In a robot's wrist, this hollow shaft takes the fourth axis' drive from a spur gear to a reducer, while another shaft turns freely inside it. Lengths in mm from the gear's rear face.

- Gear: bore 55, 0 to 20, 6 mm key.
- Ball bearing 50 x 80 x 16, from 29 to 45; it locates the shaft.
- Reducer's input sleeve: bore 45, from 154 to 182, 6 mm key. It must slide on at assembly.
- Inner shaft: 30 diameter, right through. A drawn-cup needle bearing 30 x 37 x 12 at the rear end supports it.
- Between gear and bearing, stay within 70 diameter.
- 45 Nm at peak, 1,550 rpm.
- 20 a year.

Every seat is round and on one axis, so the piece is turned from alloy steel tube, and only the two keyseats are milled.

The steps fall from 62 mm toward the front: 50 for the bearing, 48 in between, then just under 45, so that the reducer's sleeve slides on. The 48 mm length lets the bearing pass freely to its seat. A 62 mm collar stops the gear, and a 57 mm shoulder stops the bearing's inner ring. That ring is pressed on, 0.01 mm tight, but the front edge of its seat, at 47, is drawn square. It needs a 0.8 mm chamfer, so that the ring starts straight; the bearing ends at 45, so there is room. The gear seat is 0.04 mm over its bore, for a shrink fit.

The bore is 34 mm, which leaves 2 mm all round the inner shaft. The first 12 mm are opened to 37 for the needle bearing.

At the front the wall is 5.5 mm, and 2 mm under the keyseat. 45 Nm gives about 4 MPa of shear in the plain 45/34 section, so the wall is ample.

The part in build123d (millimetres):

```python
"""A4 tube. Z runs toward the front; the gear's rear face, from which the brief measures, lies at z = 783."""

from build123d import *

KEYS = {5: (5, 3, 2.3), 6: (6, 3.5, 2.8), 10: (8, 5, 3.3)}  # DIN 6885 by width: height, depth in the shaft, depth in the hub
LEAD_IN = 0.8
HUB_FIT = {15: 0.01, 20: 0.015, 30: 0.02, 32: 0.02, 55: 0.04}  # interference of keyed hubs by bore, each finished to its measured shaft; they slide on at 140 C, under the temper of their teeth
X = Vector(1, 0, 0)
Z = Vector(0, 0, 1)
HERE = Location()
CUT = Mode.SUBTRACT


def frame(origin, z_dir, x_dir=None):
    """A place whose Z runs along z_dir."""
    return Plane(origin, x_dir=x_dir or (Z if abs(Vector(z_dir).X) > 0.9 else X), z_dir=z_dir).location


def up(z):
    return Pos(0, 0, z)


HOUSING_WALL = 812
A4_GEARS = 783
A4_WHEEL_BORE = 55
A4_TUBE = (A4_GEARS, [(A4_WHEEL_BORE + HUB_FIT[A4_WHEEL_BORE], 803), (62, 808), (57, HOUSING_WALL), (50.01, 830), (48, 937), (44.96, 964)], [(37, A4_GEARS + 12), (34, 964)])
A4_TUBE_KEYS = [(A4_WHEEL_BORE, 6, 16, A4_GEARS + 10), (45, 6, 16, 951)]


def turned(profile, at=HERE, mode=Mode.ADD):
    """Revolves corners (r, z) or (r, z, fillet) about the Z of at."""
    with BuildSketch(Plane(at * Plane.XZ.location)) as half:
        Polygon(*[p[:2] for p in profile], align=None)
        for r, z, radius in (p for p in profile if len(p) == 3):
            fillet(half.vertices().sort_by_distance((r, z, 0))[0], radius)
    revolve(half.sketch, Axis(at.position, Plane(at).z_dir), mode=mode)


def stepped(start, steps, side=1, lead=LEAD_IN):
    """The (r, z) line of a shaft (side 1) or bore (side -1) through steps (d, to z), with a lead-in at both ends and on each step of more than 3 leads in diameter."""
    line, z = [], start
    for k, (d, to) in enumerate(steps):
        r = d / 2
        free = [not 0 <= j < len(steps) or side * (d - steps[j][0]) > 3 * lead for j in (k - 1, k + 1)]
        line += [(r - side * lead, z), (r, z + lead)] if free[0] else [(r, z)]
        line += [(r, to - lead), (r - side * lead, to)] if free[1] else [(r, to)]
        z = to
    return line


def shaft(start, outside, bore=(), at=HERE, lead=LEAD_IN):
    """A turned body from its outer and inner steps."""
    inner = stepped(start, bore, -1, lead) if bore else [(0, start), (0, outside[-1][1])]
    turned(stepped(start, outside, 1, lead) + inner[::-1], at)


def slot(at, length, width, z0, z1, mode=CUT):
    with BuildSketch(Plane(at * up(z0))) as outline:
        SlotOverall(length, width)
    extrude(outline.sketch, z1 - z0, mode=mode)


def key_place(d, width, z):
    """The middle of a keyseat's floor, on the +X side of a shaft."""
    return frame((d / 2 - KEYS[width][1], 0, z), X, Z)


def keyseat(d, width, length, z):
    slot(key_place(d, width, z), length, width, 0, 10)


with BuildPart() as tube:
    shaft(*A4_TUBE)
    for place in A4_TUBE_KEYS:
        keyseat(*place)

result = tube.part
```
